A press-tool gas spring has an open annular gap at its top, where metal dust and drawing oil collect. Close it.
- Inner wall: the guide's neck, 32 mm across. It has a groove 0.4 mm deep, 1.4 mm wide at its mouth and 0.6 mm at its root, centred 1.8 mm below the top.
- Outer wall: the tube, 36 mm bore, opening as a cone over its last 1.5 mm to 37.4 mm at the top.
- Floor: a wire ring, its upper side 3.3 mm below the top.
- Nothing may stand above the top.
- With the spring empty, this part also keeps the guide from dropping into the tube.
- It is pushed in by hand and picked out at each rebuild. Temperature 0 to 80 °C.
- 8,000 a year; a plain two-part mould only.

The part must seal against two walls, snap into one of them and still go in by hand, so it is moulded in soft TPU. It rests on the wire ring and ends 0.35 mm below the top.

The outside tapers from 36.6 mm at the top to 35.6 mm at the foot. The narrow end enters the bore freely, and only a band about 1 mm high is squeezed, by up to about 0.1 mm a side. A straight ring with that squeeze would rub over about 2 mm and be harder to push in.

Inside, a bead 0.4 mm high snaps into the neck's groove. With no gas pressure the guide hangs on this bead, and the ring passes its weight to the wire. The bead stretches about 3% over the neck. That undercut is small enough to strip off a plain core, so the mould needs no slides.

The part in OpenSCAD (millimetres):

```openscad
// Dirt ring. Z points up, and Z = 0 is the ring's mid-height, about 1.8 mm below the top of the spring's tube.

$fn = 180;

BORE_D = 36;
WIRE_D = 2.2;
RING_DEPTH = 4.4;
NECK_D = 32;
DIRT_D = 36.6;
DIRT_TOP = 0.35;
SNUG = 0.05;
DIRT_FOOT = RING_DEPTH - WIRE_D / 2;  // it rests on the lock ring
DIRT_FOOT_D = BORE_D - 0.4;  // tapered, so that only a narrow band presses on the bore
DIRT_H = DIRT_FOOT - DIRT_TOP;
BEAD_H = 0.4;  // snaps into the guide's neck
BEAD_CREST = 0.6;

// Flanks and crest of the dirt ring's bead on a neck of radius r, from above.
function bead(r) = [
    [r, BEAD_CREST / 2 + BEAD_H],
    [r - BEAD_H, BEAD_CREST / 2],
    [r - BEAD_H, -BEAD_CREST / 2],
    [r, -BEAD_CREST / 2 - BEAD_H]
];

inner = NECK_D / 2 - SNUG;
h = DIRT_H / 2;

module ring() {
    rotate_extrude()
        polygon(concat(
            [[inner, -h], [DIRT_FOOT_D / 2, -h], [DIRT_D / 2, h], [inner, h]],
            bead(inner)
        ));
}

ring();
```
